A gear puller has two of these, so 40,000 a year. Each hooks behind the gear or bearing and hangs on a straight steel bar, 9 mm thick and 20 mm high with rounded edges.

Measure from the puller's screw axis and the bar's mid-height. The jaw slides along the bar by hand, and must come off the end to go back on facing the other way. A 2.6 mm sprung pin, 47.5 mm out and 2.3 mm proud of the bar's top, stops it until pressed flush. At that stop, parts of 65 mm diameter must fit between the two jaws. The hook must reach at least 70 mm below mid-height.

It pulls 8.9 kN, bearing on the middle of the hook. There is no clamp, so the pull itself must hold the setting, and the hook must not swing off the work.

The folded tool goes in a pocket 25 mm thick. Our forging dies part in one flat plane. Users' hands are oily and the van is damp.

With no clamp allowed, the fit on the bar does the holding. A closed eye, 10.2 x 20.3 mm, leaves 0.3 mm of play in height. The pull cocks the jaw 1.4 degrees until the eye bites, and the hook moves out 2.2 mm of its 6.6 mm projection, plus the shank's flex.

Bending sets the section. Just below the knee it is 8.9 kN x 13.6 mm over about 129 mm³, plus tension: 1,030 MPa. So the jaw is forged in 42CrMo4 and hardened to 48 HRC, which yields near 1,400. The head is 21 mm wide, with 5.4 mm cheeks beside the eye, and narrows gradually to a shank of about 12.5.

The forging parts in its middle plane with 5 degrees of draft. The eye is milled open and broached. The hook's face is milled with a 2 mm root radius and raked 6 degrees against the jaw's flex. Work on the hook's very tip makes the root's surface yield slightly. Chrome resists rust and wipes clean, but the plating's hydrogen can crack steel this hard, so the jaws must be baked at about 200 °C within hours of plating.

The part in CadQuery (millimetres):

```python
"""Jaw.

x runs outward from the middle of the jaw's head, which is 42.1 mm from the screw axis at the stop;
z runs up from the bar's mid-height.
"""

import cadquery as cq

DRAFT = 5  # degrees, of the forging
BAR_T = 9
BAR_H = 20
JAW_T, JAW_W, JAW_TOP_SLOPE, JAW_EDGE_R = 8.2, 21, 10, 1
JAW_FRONT = [  # x, z, corner radius
    (-JAW_T / 2, 19, 0), (-JAW_T / 2, 0, 45), (3, -24, 20), (-3.5, -78.9, 3.5),  # inner face
    (-10.3, -78.1, 1.5), (-10.6, -81.6, 1.5), (2.6, -88.7, 5),  # hook, with the stock on its face, and heel
    (11.8, -23, 8), (JAW_T / 2, 0, 40), (JAW_T / 2, 14.5, 5), (1.5, 19, 0)]  # outer face
JAW_SIDE = [  # y, z, corner radius; the widths of head, shank and hook follow from the pull
    (0, 15, 0), (-7, 14.2, 6), (-JAW_W / 2, 8.5, 8), (-JAW_W / 2, -10, 20), (-6.4, -23, 12),
    (-6.2, -74, 15), (-3.5, -91, 0), (0, -91, 0)]
HOOK_X, HOOK_Z, HOOK_L, HOOK_RAKE, HOOK_ROOT_R = -3.7, -79.8, 6.7, 6, 2
EYE_W, EYE_H, EYE_R = BAR_T + 1.2, BAR_H + 0.3, 1  # square to the bar and close on its height
EYE_Z = (BAR_H - EYE_H) / 2  # the jaw hangs with the eye's top flat on the bar


def rounded_outline(corners):
    """A face through (u, v, corner radius) points."""
    outline = cq.Sketch().polygon([corner[:2] for corner in corners + corners[:1]])
    for u, v, radius in corners:
        if radius:
            corner = cq.selectors.NearestToPointSelector((u, v, 0))
            outline = outline.reset().vertices(corner).fillet(radius)
    return outline.reset()


def off_parting(edge):
    return edge.BoundingBox().ymax < -1


def jaw_forging():
    side = (
        cq.Workplane("YZ")
        .transformed(rotate=(JAW_TOP_SLOPE, 0, 0))
        .placeSketch(rounded_outline(JAW_SIDE))
        .extrude(2 * JAW_W, both=True)
    )
    return (
        cq.Workplane("XZ")
        .placeSketch(rounded_outline(JAW_FRONT))
        .extrude(JAW_W / 2 + 0.5, taper=DRAFT)
        .intersect(side)
        .edges().filter(off_parting).sort(lambda edge: edge.Center().z)[0]
        .fillet(JAW_EDGE_R)  # runs on all round
        .mirror("XZ", union=True)
    )


eye = (
    cq.Workplane("XY")
    .box(2 * JAW_W, EYE_W, EYE_H)
    .edges("|X").fillet(EYE_R)
    .translate((0, 0, EYE_Z))
)

# The hook's face is milled square to the shank; its rake takes up the jaw's flex under the pull
hook_face = (
    cq.Workplane("XZ", origin=(HOOK_X, 0, HOOK_Z))
    .transformed(rotate=(0, 0, -HOOK_RAKE))
    .center(-HOOK_L, HOOK_L)
    .rect(2 * HOOK_L, 2 * HOOK_L)
    .extrude(JAW_W, both=True)
    .edges("|Y").fillet(HOOK_ROOT_R)
)

result = jaw_forging().cut(eye).cut(hook_face)
```
